- A reducer hangs on a cart's axle. This arm keeps its case from turning.
- Datum: the axle's centre, x toward the arm's far end, y up.
- The case offers a flat face with M12 threads at x = 105 and 175, y = ±40. A round boss of 150 mm diameter stands out of that face round the axle.
- The far end is held at x = 430, y = 0 by a bought rubber bush, 45.08 mm over its steel sleeve. The sleeve is 30 mm long, and its middle is 7.5 mm out from the case's face. It presses in.
- The bush sits between two lugs, 46 mm apart.
- Force at the bush: 1.5 kN running, 2.6 kN at peak, up or down.
- 60 a year.

All forces lie in one plane, so a flat plate on edge is enough. It is 15 mm S235, laser-cut, which puts the bush's middle in the plate's middle.

The plate is 120 mm high at the screws and tapers to 80 mm at the eye. At the outer screw row, 2.6 kN x 255 mm gives 0.66 kN m. Less the two holes the section has 25 cm³, so 26 MPa.

The near end starts at x = 85 and clears the boss by 10 mm. Its corners are rounded to 18 mm.

The four screws share the moment at about 4 kN each, which friction under tight M12 screws can hold.

A laser edge is too rough for a press fit. The eye is cut under size, then bored to 45 mm and chamfered 1 mm, which leaves 17.5 mm of wall round the bush.

The model, in build123d:

```python
"""Torque arm."""

from build123d import *

CORNERS = [(1, -1), (1, 1), (-1, 1), (-1, -1)]  # signs of x and y from the middle of the four screws
CLEARANCE = {3: 3.2, 5: 5.5, 6: 6.6, 8: 9, 10: 11, 12: 13.5, 16: 17.5, 20: 22}
ARM_T, ARM_FOOT = 15, 140
ARM_EYE = (430, 0)  # level with the axle, so the case only nods as the loaded axle bows
ARM_SCREWS = [(ARM_FOOT + s * 35, e * 40) for s, e in CORNERS]
BUSH_D = 45


def holes(d, points):
    with Locations(*points):
        Circle(d / 2, mode=Mode.SUBTRACT)


x, y = ARM_EYE
with BuildPart() as arm:
    with BuildSketch() as outline:
        Polygon((ARM_FOOT - 55, -60), (ARM_FOOT + 55, -60), (x, -40), (x, 40), (ARM_FOOT + 55, 60), (ARM_FOOT - 55, 60), align=None)
        fillet(outline.vertices().group_by(Axis.X)[0], 18)
        with Locations(ARM_EYE):
            Circle(40)
        holes(CLEARANCE[12], ARM_SCREWS)
    extrude(amount=ARM_T / 2, both=True)
    with Locations((x, y, ARM_T / 2)):
        CounterSinkHole(BUSH_D / 2, BUSH_D / 2 + 1, counter_sink_angle=90)

result = arm.part
```
